Two 19 mm shafts meet end to end inside a robot's forearm, 2 mm apart, and this piece must carry the motor's torque from one to the other: 21 N m at peak, either way, at up to 4,600 rpm. Each shaft offers its last 29 mm, with a key 6 mm wide and 20 mm long that stands 2.5 mm proud; in four of the five places one shaft end is turned 0.03 mm oversize to be pressed in, and every other end must slide in at assembly. A motor alongside leaves 19 mm of room from the shaft's axis, the place is dry and closed, and 2,000 are needed a year.

With only 19 mm of radius free, a flexible coupling for this torque is hard to fit, and both shafts lie on one line. A plain keyed sleeve does the job: 32 mm outside, 60 mm long, bored 19 mm right through. It clears the motor by 3 mm.

The key carries 21 N m / 9.5 mm = 2.2 kN. On 14 mm of straight flank, 2.5 mm high, that is 63 MPa, which 42CrMo4 takes easily. The broached keyway leaves 3.7 mm of wall over it.

The bore and keyway run through at one size, so one reamer and one broach serve both ends. The shafts' own sizes decide which end is pressed and which slides.

One M6 set screw, 15 mm from an end and opposite the keyway, holds the coupling lengthwise. Its hole has 6.5 mm of thread.

The model, in FreeCAD:

```python
"""Coupling."""

import FreeCAD as App
import Part
from FreeCAD import Vector

LEAD = 0.5  # every edge has a lead-in
KEY_WIDTH = 6
KEY_HEIGHT = 6
KEY_SUNK = 3.5
SET_SCREW = 6
MOTOR_SHAFT = 19
COUPLING_D = 32
COUPLING_L = 60
COUPLING_SCREW = Vector(-MOTOR_SHAFT / 2 - SET_SCREW - 1, 0, COUPLING_L / 4)


def half_section(outside, inside):
    """The sketch that is revolved about Z."""
    corners = [Vector(d / 2, 0, z) for d, z in (*outside, *inside[::-1])]
    return Part.Face(Part.makePolygon(corners + corners[:1]))


def keyway_reach(d):
    return round(d / 2 - KEY_SUNK + KEY_HEIGHT + 0.3, 1)


outside = (
    (COUPLING_D - 2 * LEAD, 0),
    (COUPLING_D, LEAD),
    (COUPLING_D, COUPLING_L - LEAD),
    (COUPLING_D - 2 * LEAD, COUPLING_L),
)
inside = (
    (MOTOR_SHAFT + 2 * LEAD, 0),
    (MOTOR_SHAFT, LEAD),
    (MOTOR_SHAFT, COUPLING_L - LEAD),
    (MOTOR_SHAFT + 2 * LEAD, COUPLING_L),
)
coupling = half_section(outside, inside).revolve(Vector(0, 0, 0), Vector(0, 0, 1), 360)

keyway = Part.makeBox(
    keyway_reach(MOTOR_SHAFT), KEY_WIDTH, COUPLING_L + 2, Vector(0, -KEY_WIDTH / 2, -1)
)
coupling = coupling.cut(keyway)

screw_hole = Part.makeCylinder(SET_SCREW / 2, 10, COUPLING_SCREW, Vector(1, 0, 0))
coupling = coupling.cut(screw_hole)

result = coupling
Part.show(result)
```
